A bomb disposal robot picks up bags and parcels between two metal jaws, and bare metal slips. Design the grip facing.

Each jaw has two flat lands, one at the tip and one at the heel. The tip land is 16 mm long and 18.4 mm wide, and the heel land is at least as large. With the fingers shut, the bare tip lands of the two jaws stand 4 mm apart and the heel lands 4.6 mm; the facings must then meet at the tips. One facing goes on each, so four per robot and 400 a year.

At the tips the jaws press with up to 195 N when nearly shut and 350 N when wide open, and one facing may take it all. The heaviest load is 16 kg, shared by the two jaws. Work goes on in rain and down to -20 °C, and teams will replace worn facings themselves.

Half of 16 kg pulls on each jaw with 78 N. Against 195 N of grip that needs a friction of 0.4, which rubber gives on most dry surfaces; wet plastic has to be tried.

I use EPDM because it stands weather and stays flexible at -20 °C. Oil and fuel swell it, so a soaked pad is replaced.

The pad is a plain 16 × 18 mm rectangle, 2 mm thick. Two of them fill the 4 mm between the tip lands, so the tips meet while the heels are still 0.6 mm apart. It covers the length of the tip land and stays 0.2 mm inside each side, so its edge does not catch. At 350 N the pressure is 350 / 288 = 1.2 MPa. The 1 mm corner radii give peeling no sharp corner to start from.

It is laser-cut from sheet, which needs no tool, and glued on.

The part in build123d (millimetres):

```python
"""Jaw pad."""

from build123d import *

JAW_PAD = (16, 18, 2)


def slab(outline, z, mode=Mode.ADD, plane=Plane.XY):
    """Extrudes an outline between two levels of a plane."""
    extrude(plane.offset(z[0]) * outline, z[1] - z[0], dir=plane.z_dir, mode=mode)


def rect(x, y, r=0):
    with BuildSketch(mode=Mode.PRIVATE) as sketch, Locations(((x[0] + x[1]) / 2, (y[0] + y[1]) / 2)):
        RectangleRounded(x[1] - x[0], y[1] - y[0], r) if r else Rectangle(x[1] - x[0], y[1] - y[0])
    return sketch.sketch


def panel(w, h, r=0, at=(0, 0)):
    return rect((at[0] - w / 2, at[0] + w / 2), (at[1] - h / 2, at[1] + h / 2), r)


with BuildPart() as part:
    slab(panel(*JAW_PAD[:2], 1), (0, JAW_PAD[2]))

result = part.part
```
